This is the standard shaft of a toy robot kit. It carries torque from a gearbox to a gear, and elsewhere it carries a crank gear that turns freely in the frame. Children push it in by hand.

Measured from the gear's outer face, the driven case has the gear from 0 to 7.4 mm, a frame from 7.6 to 17.4, and the gearbox hub's grip from 31.1 to 33.9. In the crank case, gear and frame are followed by a rod to 27.4 and a retaining ring from 27.6 to 32.4. Frames and rods have round bearing holes of 6.7 mm. The gears, hub and ring will get bores to suit your section. At 52.5 mm the shaft would meet its twin from the other side.

Torque reaches 0.18 N m at stall, speed 175 rpm, all dry. We need 100,000 a year.

The shaft must drive gears without screws or keys, so I give it a cross section: 6.4 mm across the tips, with arms 2 mm wide. The tips run in the 6.7 mm holes with 0.3 mm of play, and the flanks carry the torque.

For the cross, J is about (6.4 + 4.4) × 2³ / 3 = 28.8 mm⁴. At 0.18 N m the shear stress is 180 × 2 / 28.8 = 12.5 MPa, which acetal bears. Acetal also slides dry in the frame's holes. A steel shaft would be stiffer but would wear the plastic bores that children pull it out of.

The furthest grip ends at 33.9 mm. I make the shaft 45 mm long, which covers that with 11 mm to spare and still stays short of its twin. Both ends have a 0.5 mm lead-in to find the bores. It is moulded lying along the parting and gated at one end, which keeps the gate mark off the running tips.

CAD program (CadQuery, mm):

```python
"""Medium axle. A cross axle along x, with a lead-in at each end."""

import cadquery as cq

AXLE_D, AXLE_ARM = 6.4, 2
AXLE_MEDIUM = 45


def cross(grow=0.0):
    """The section of a cross axle, larger by grow across every pair of faces."""
    return (
        cq.Sketch()
        .rect(AXLE_D + 1, AXLE_ARM + grow)
        .rect(AXLE_ARM + grow, AXLE_D + 1)
        .circle((AXLE_D + grow) / 2, mode="i")
        .clean()
    )


length = AXLE_MEDIUM

envelope = (
    cq.Workplane("XY")
    .polyline([
        (0, 0),
        (0, AXLE_D / 2 - 0.5),
        (1, AXLE_D / 2 + 0.5),
        (length - 1, AXLE_D / 2 + 0.5),
        (length, AXLE_D / 2 - 0.5),
        (length, 0),
    ])
    .close()
    .revolve(360, (0, 0, 0), (1, 0, 0))
)

axle = cq.Workplane("YZ").placeSketch(cross()).extrude(length).intersect(envelope)

result = axle
```
